- A lid on the side of a robot base. It closes a window and carries a small circuit board on its inner side, so that both come out together.
- Datum: the middle of the window, u level, v up the face.
- Window: 74 wide, 60 high, corner radius 5.5.
- Milled flat round it: u ±50, v ±44.
- Gasket between flat and lid: 0.8 mm when squeezed.
- Board: 66 x 52 x 1.6 mm, Ø3.2 holes at u ±29, v ±22. It needs at least 5 mm of air behind it.
- 5 mbar inside, solvent vapour outside; no leak through the board's fixings.
- 400 a year.

Since the board must come out with the lid, the lid is its frame. It is 3 mm steel, cut by laser and painted: thick enough to hold clinched standoffs without welding.

Four holes at ±29 and ±22 are reamed to Ø4.2 for them. Blind standoffs 10 mm long, closed at the outer end, fill the holes, so no screw passes through the lid. They leave 10 - 3 = 7 mm behind the board.

The outline is 92 x 82 mm with 5 mm corners. It overlaps the window by 9 mm at the sides and 11 mm above and below, and stays on the milled flat. Six Ø4.5 holes for M4 screws stand at u -40, 0 and 40, v ±35, which leaves at least 2.75 mm between the window's edge and the holes.

The model, in FreeCAD:

```python
"""Board lid."""

import FreeCAD as App
import Part
from FreeCAD import Vector

Z = Vector(0, 0, 1)
PLATE_T = 3
BOARD_HOLES = [(u, v) for u in (-29, 29) for v in (-22, 22)]
CLEARANCE = {3: 3.4, 4: 4.5, 5: 5.5, 6: 6.6, 8: 9}
PANEL_HOLES = [(u, v) for u in (-40, 0, 40) for v in (-35, 35)]
PANEL = (-46, 46, -41, 41, 5)  # the board's lid has the same outline, holes and gasket
STANDOFF_D = 4.2


def drills(points, d):
    return [Part.makeCylinder(d / 2, PLATE_T + 2, Vector(u, v, -1), Z) for u, v in points]


u0, u1, v0, v1, radius = PANEL
piece = Part.makeBox(u1 - u0, v1 - v0, PLATE_T, Vector(u0, v0, 0))
corners = [e for e in piece.Edges if e.BoundBox.ZLength > PLATE_T / 2]
piece = piece.makeFillet(radius, corners)

cuts = drills(PANEL_HOLES, CLEARANCE[4]) + drills(BOARD_HOLES, STANDOFF_D)
result = piece.cut(Part.makeCompound(cuts))
Part.show(result)
```
